Three cross beams on the deck of a glass lifting robot carry bolted equipment: a load-sensing link between the feet of the lift actuators, and a battery box with about 60 kg of batteries. Each beam is a steel tube 60 wide, 40 high and 300 long with 5 mm walls, open at both ends. M8 screws of class 8.8 come down through 9 mm holes in its top wall, at 0 and 35 mm either side of mid-length, on a line 12 mm off the tube's centre line. They reach at least 10 mm below that wall. Provide the threads they screw into. Nobody can hold a nut inside the tube once the machine is built, and the joint must stand years of jolting. That makes 450 a year.

A 5 mm tube wall holds only four turns of M8, too few for a screw that is tightened fully and then shaken. The thread needs its own metal inside the tube, and one bar can carry all three.

It is a flat S355 bar, 20 x 10 mm, sawn to length and drilled and tapped in a jig. The 10 mm thickness gives 1.25 diameters of thread, and the screws reach right through it. With the holes on its middle, the bar's edge stays 3 mm clear of the tube's side wall, so it slides in past the corner radius.

The bar is 300 mm long, the same as the beam. Its ends therefore lie at the tube's open ends, where a torch can reach to weld them, and the three holes line up lengthwise when the ends are flush. Nothing in the tube guides the bar sideways or holds it up, so M8 screws through the two outer holes draw it against the top wall and keep it in line until it is welded.

The model, in CadQuery:

```python
"""Nut bar."""

import cadquery as cq

THICK = 10
BEAM_L = 300
BEAM_TAPS, NUT_BAR = [(-35, 12), (0, 12), (35, 12)], (20, THICK)

result = (
    cq.Workplane("XY")
    .box(BEAM_L, *NUT_BAR, centered=(True, True, False))
    .faces(">Z")
    .workplane(origin=(0, 0, THICK))
    .pushPoints([(x, 0) for x, _ in BEAM_TAPS])
    .hole(8)
)
```
